We need the adapter on which a wearer's socket stands, on top of a powered knee. Wearers weigh up to 100 kg.

Above it comes the standard pyramid receiver. It takes a four-sided male pyramid 16.5 mm across the flats at the tip and 10.5 mm high, narrowing by 8° a side toward the neck, on a dome of 25 mm radius. Four M8 set screws press on the faces and are reset often.

Below it is the knee rotor. Measured up from the knee axis, its flat seat lies at 10.2 mm, with four M4 threads on a 32 mm square. Pulley discs rise on both sides of the seat, 46 mm apart. Keep the tip within 40 mm of the axis, since overall length is tight.

Loads are 1,330 N repeated at every step and 120 N m static. Expect sweat. Quantity: 12 a year.

The neck decides the material. It is 13.5 mm square, so 120 N m gives 120,000/(13.5³/6), about 290 MPa, and the set screws dig at the faces besides. 42CrMo4, hardened and tempered to 38 HRC, carries that with a wide margin, but it rusts, and nickel plating doesn't save it: the set screws bite through and let the sweat in. So the steel is stainless 17-4 PH, aged to condition H1025. That yields at 1,000 MPa, over three times the stress in the neck, and needs no plating.

The inner corner at the foot of the four faces has a 0.5 mm radius all round. Each step strains the neck most just there, and a crack could start in a sharp corner. At the neck's four corners the radius ends 0.1 mm inside the rim of the dome's flat, and it reaches 0.6 mm up the faces, below the set screws.

Dome and post are turned; the four faces, base and screw seats are milled. Ageing comes last.

The base is 45 mm square, which leaves 0.5 mm to each pulley disc, and 4.5 mm thick. Its M4 screws are countersunk. The dome spreads over them, so 10 mm scallops are cut into it to let the heads and the key in.

The tip ends 35.5 mm above the knee axis. A recess under the dome, 22 mm across and 5 mm deep, takes out weight. Its floor corner has a 1 mm radius, because a sharp one could start a crack.

CAD program (FreeCAD, mm):

```python
"""Top pyramid, of stainless steel 17-4 PH, aged to H1025."""

import math
import FreeCAD as App
import Part
from FreeCAD import Vector

ROTOR_TOP = 10.2
PYRAMID_AF, PYRAMID_D, PYRAMID_H, PYRAMID_TAPER, PYRAMID_EDGE = 16.5, 20, 10.5, 8, 1  # standard prosthetic male pyramid
DOME_R, DOME_FLAT = 25, 10.5
NECK_RADIUS = 0.5  # round the foot of the four faces; at their corners it ends 0.1 inside the dome's flat
TOP_TIP, TOP_BASE, TOP_BASE_T, TOP_CORNER, TOP_PATTERN, TOP_SCALLOP = 35.5, 45, 4.5, 3.5, 16, 10
TOP_RECESS, RECESS_CORNER = (22, 5), 1
Z = Vector(0, 0, 1)
SCREW_HOLE, SUNK_HEAD = 4.5, 8.96


def pyramid(neck, base):
    """The standard male pyramid on its dome. neck: z of the neck; base: z at which the dome ends."""
    rise = math.sqrt(DOME_R**2 - DOME_FLAT**2)
    dome = Part.makeSphere(DOME_R, Vector(0, 0, neck - rise))
    dome = dome.common(Part.makeBox(2 * DOME_R, 2 * DOME_R, neck - base, Vector(-DOME_R, -DOME_R, base)))

    tip, inset = neck + PYRAMID_H, PYRAMID_H * math.tan(math.radians(PYRAMID_TAPER))
    a, b = PYRAMID_AF / 2, PYRAMID_AF / 2 - inset
    body = Part.makeWedge(-a, 0, -a, -b, -b, a, PYRAMID_H, a, b, b)
    body.rotate(Vector(0, 0, 0), Vector(1, 0, 0), -90)  # its y runs from the tip to the neck
    body.translate(Vector(0, 0, tip))

    r, edge = PYRAMID_D / 2, tip - PYRAMID_EDGE
    envelope = Part.makeCylinder(r, edge - neck, Vector(0, 0, neck))
    envelope = envelope.fuse(Part.makeCone(r, r - PYRAMID_EDGE, PYRAMID_EDGE, Vector(0, 0, edge)))
    part = dome.fuse(body.common(envelope)).removeSplitter()

    foot = [e for e in part.Edges if isinstance(e.Curve, Part.Line) and abs(e.CenterOfMass.z - neck) < 0.01]
    return part.makeFillet(NECK_RADIUS, foot)


def recess(d, mouth, floor):
    """A round pocket with a rounded floor corner."""
    body = Part.makeCylinder(d / 2, (floor - mouth).Length, mouth, floor - mouth)
    circles = [e for e in body.Edges if isinstance(e.Curve, Part.Circle)]
    corner = min(circles, key=lambda e: e.CenterOfMass.distanceToPoint(floor))
    return body.makeFillet(RECESS_CORNER, [corner])


def four(shape):
    """The shape at each of the four screws."""
    return [shape.rotated(Vector(0, 0, 0), Z, 90 * k) for k in range(4)]


face = ROTOR_TOP + TOP_BASE_T
boss = pyramid(TOP_TIP - PYRAMID_H, face)

h = TOP_BASE / 2
c = h - TOP_CORNER
corners = [(h, -c), (h, c), (c, h), (-c, h), (-h, c), (-h, -c), (-c, -h), (c, -h), (h, -c)]
base = Part.Face(Part.makePolygon([Vector(x, y, ROTOR_TOP) for x, y in corners]))
part = base.extrude(Vector(0, 0, TOP_BASE_T)).fuse(boss).removeSplitter()

# scallops for the screw heads
scallop = Part.makeCylinder(TOP_SCALLOP / 2, PYRAMID_H, Vector(TOP_PATTERN, TOP_PATTERN, face))
part = part.cut(four(scallop)).removeSplitter()

part = part.cut(recess(TOP_RECESS[0], Vector(0, 0, ROTOR_TOP), Vector(0, 0, ROTOR_TOP + TOP_RECESS[1])))

# rotor screws
sink = (SUNK_HEAD - SCREW_HOLE) / 2
hole = Part.makeCylinder(SCREW_HOLE / 2, TOP_BASE_T - sink, Vector(TOP_PATTERN, TOP_PATTERN, ROTOR_TOP))
hole = hole.fuse(Part.makeCone(SCREW_HOLE / 2, SUNK_HEAD / 2, sink, Vector(TOP_PATTERN, TOP_PATTERN, face - sink)))
part = part.cut(four(hole))

result = part.removeSplitter()
Part.show(result)
```
